A robot's 13 kg battery sits in an opening in the belly pan and is changed from below. Design the plate that carries it, closes the opening and comes down with it.

Datum: the middle of the opening, which is 320 long and 218 wide. The battery's base is 300 x 204. Two bent steel rails, made separately, will be welded on the plate round the battery's ends. Four threaded M5 legs end on the pan at 110 lengthwise and 125 sideways from the middle. A foam gasket, 340 x 238 outside and 9 wide, lies between plate and pan; 3 mm thick, it is squeezed to 2 by spacers 10 across at the screws.

Jack pads under the pan leave 362 lengthwise, and the wheel liners 313 sideways. Nothing may hang more than 10 below the pan. Allow for bumps of three times the battery's weight, and for wet floors. We build 50 a year.

The plate has to stay flat enough to keep the gasket squeezed. Three times 13 kg is 383 N. Spread over the battery's 204 mm, between screws 250 mm apart, it bends the plate with 14 N m, and 350 mm of 2.5 mm sheet takes that at 39 MPa. Under the battery's plain weight the plate sags about 0.3 mm, against 1 mm of squeeze.

Steel S235 suits the welded rails, and powder coating after welding keeps rust off. The part is a flat laser blank, 350 x 276 mm with 10 mm corners, so it clears the jack pads by 6 mm at each end and covers the gasket all round.

Four 5.5 mm holes take the M5 screws outside the gasket, so they need no seals of their own. With the 2 mm gap the plate's underside is 4.5 mm below the pan, which leaves room for low screw heads.

The model, in CadQuery:

```python
"""Battery case. A closed plate that seals the opening in the belly pan, and comes down with the battery when its four screws are out. The origin is on the floor, under the middle of the opening; the plate's top lies 57.5 above it."""

import cadquery as cq

CLEAR = {2.5: 2.9, 3: 3.4, 4: 4.5, 5: 5.5, 6: 6.6, 8: 9}
GASKET_GAP = 2
TUBE = 30
BEAM_Y = 125
BEAM_Z = 157
BEAM_BOTTOM = BEAM_Z - TUBE / 2
PAN_LEG = 80
CASE_X = (-110, 110)
PAN_T = 2.5
PAN_TOP = BEAM_BOTTOM - PAN_LEG
BATTERY_Z = PAN_TOP - PAN_T - GASKET_GAP
CASE_T, CASE_L, CASE_W = 2.5, 350, 276
SIDES = (-1, 1)
CASE_LEGS = [(x, side * BEAM_Y) for x in CASE_X for side in SIDES]

result = (
    cq.Workplane("XY", origin=(0, 0, BATTERY_Z))
    .rect(CASE_L, CASE_W)
    .extrude(-CASE_T)
    .edges("|Z")
    .fillet(10)
    .pushPoints(CASE_LEGS)
    .hole(CLEAR[5])
)
```
